The moving stage of a truck's telescopic mast has two upright I-shaped rails. This part joins the front and rear flange of one rail. Datum: the middle of its foot.

- Rollers of 77.7 diameter run between the flanges and need 1 of play. Each flange's track is milled 1 deep after welding.
- The rail is 2,198 high; the mast head rests on top.
- Two roller stubs are welded in, with spigots 24.8 in diameter and 9 long: one 18 to the rear and 42 up, on the outer face; one 18 to the front and 2,150 up, on the inner face.
- Other rollers pass on the opposite faces, so nothing may stand out there.
- Load: about 9 kN on a roller, front to rear, 18.5 off the face.
- 2,000 a year, for dry indoor use.

The part is a long strip with two accurate holes, so it is laser cut from S355 plate, which welds readily to flanges and stubs.

Its width follows from the rollers. They need 77.7 + 1 = 78.7 between finished tracks. Milling takes 1 from each flange, so the strip is 76.7 wide. Distortion from welding then goes with the chips.

It is 10 thick. The stub's spigot fills 9, and the last 1 takes the weld from the far side, flush with the face. The roller's offset load bends the plate by 9 kN x 23.5 = 212 Nm. Over a strip of only 100 mm that is 212,000 / 1,667 = 127 MPa, which S355 bears.

The holes are 25.2, so the stubs drop in with 0.4 of play and can be squared up before welding.

The model, in FreeCAD:

```python
"""Middle web, drawn flat about the middle of its foot: X runs to the rear, Y up. The heights RAIL_Z (the foot), MIDDLE_TOP and those of the rollers count from the floor."""

import FreeCAD as App
import Part
from FreeCAD import Vector

ROLLER_D = 77.7
ROLLER_PLAY = 1
STAGGER = 18
RAIL_GAP = ROLLER_D + ROLLER_PLAY
WEB_T = 10
TRACK_SKIM = 1
WEB_W = RAIL_GAP - 2 * TRACK_SKIM
RAIL_Z = 82
MIDDLE_TOP = 2280
LOW_ROLLER_Z = 124
TOP_ROLLER_Z = 2232
STUB_SPIGOT = (25, WEB_T)


def holes(shape, d, spots):
    """Round holes through the web."""
    for x, y in spots:
        shape = shape.cut(Part.makeCylinder(d / 2, WEB_T + 2, Vector(x, y, -WEB_T / 2 - 1)))
    return shape


top = MIDDLE_TOP
stubs = [(STAGGER, LOW_ROLLER_Z), (-STAGGER, TOP_ROLLER_Z)]

web = Part.makeBox(WEB_W, top - RAIL_Z, WEB_T, Vector(-WEB_W / 2, 0, -WEB_T / 2))
web = holes(web, STUB_SPIGOT[0] + 0.2, [(x, z - RAIL_Z) for x, z in stubs])

result = web
Part.show(result)
```
